Background: a balance beam tilts by about 0.58° for 0.1 g, and the clerk has to see it. This part stands upright on the beam and shows the tilt.

Requirements, with heights above the beam's pivot edge:
- 16.5 mm: flat seat on the beam, 17 × 12 mm, with an M4 thread 7 mm deep.
- The beam hangs in a frame whose two legs, 4.6 mm wide, stand 8.5 mm in front of and behind the axis. The clerk looks from the front, past the front leg.
- 99.6 mm: a fixed point on the frame, the zero mark. Stay at least 2 mm below it.
- Tip movement at 0.1 g: 0.5 mm or more.
- Weight up here makes the beam unstable: no more than 900 g·mm about the edge.
- Polished; 300 a year.

Height gives movement, so it uses nearly all there is. It stands 80 mm above its seat, and the tip is at 96.5 mm, 3.1 mm below the zero mark. There 0.58° moves it 96.5 × 0.0101 = 1 mm.

Weight is the other limit. The stem tapers from Ø6 to Ø4, and the whole piece weighs about 15 g, with a moment of roughly 740 g·mm about the edge. A parallel 6 mm stem would add some 4 g around 60 mm up and go over the limit.

Seen from the front, the upper part of the stem hides behind the 4.6 mm leg when the beam is level. A bead about 7 mm across, near the top, shows equally on both sides, so the eye catches any shift. The tip ends in a 0.8 mm flat.

It is turned from C360 brass, with 6 mm of M4 thread and a relief so that the Ø6.4 foot seats squarely.

CAD program (CadQuery, mm):

```python
"""Pointer, upright. z = 0 is its seat on the beam, 16.5 mm above the pivot edge."""

import cadquery as cq

PITCH = {1.6: 0.35, 2: 0.4, 3: 0.5, 4: 0.7, 5: 0.8, 8: 1.25}  # ISO metric coarse
SMALL_M = 4
SMALL_THREAD = 6


def spigot(d, length):
    """A threaded spigot under z = 0, with its chamfer and relief."""
    p, root = PITCH[d], d / 2 - 0.75 * PITCH[d]
    return [(0, -length), (root, -length), (d / 2, 0.75 * p - length), (d / 2, -2.5 * p), (root, -1.75 * p), (root, 0)]


POINTER = [*spigot(SMALL_M, SMALL_THREAD), (3.2, 0), (3.2, 4.5), (5.2, 6.3, 0.8), (3, 8), (2, 68), (3, 69), (2.4, 69.8), (3.9, 71.5, 1), (2.4, 73), (2.7, 73.7),
           (1.9, 75), (2.1, 75.6), (0.4, 80), (0, 80)]


def outline(corners):
    points = [c[:2] for c in corners]
    sketch = cq.Sketch().polygon([*points, points[0]])
    for x, y, radius in [c for c in corners if c[2:]]:
        sketch = sketch.reset().vertices(cq.selectors.NearestToPointSelector((x, y, 0))).fillet(radius)
    return sketch.reset()


corners = POINTER

result = cq.Workplane("XZ").placeSketch(outline(corners)).revolve(360, (0, 0, 0), (0, 1, 0))
```
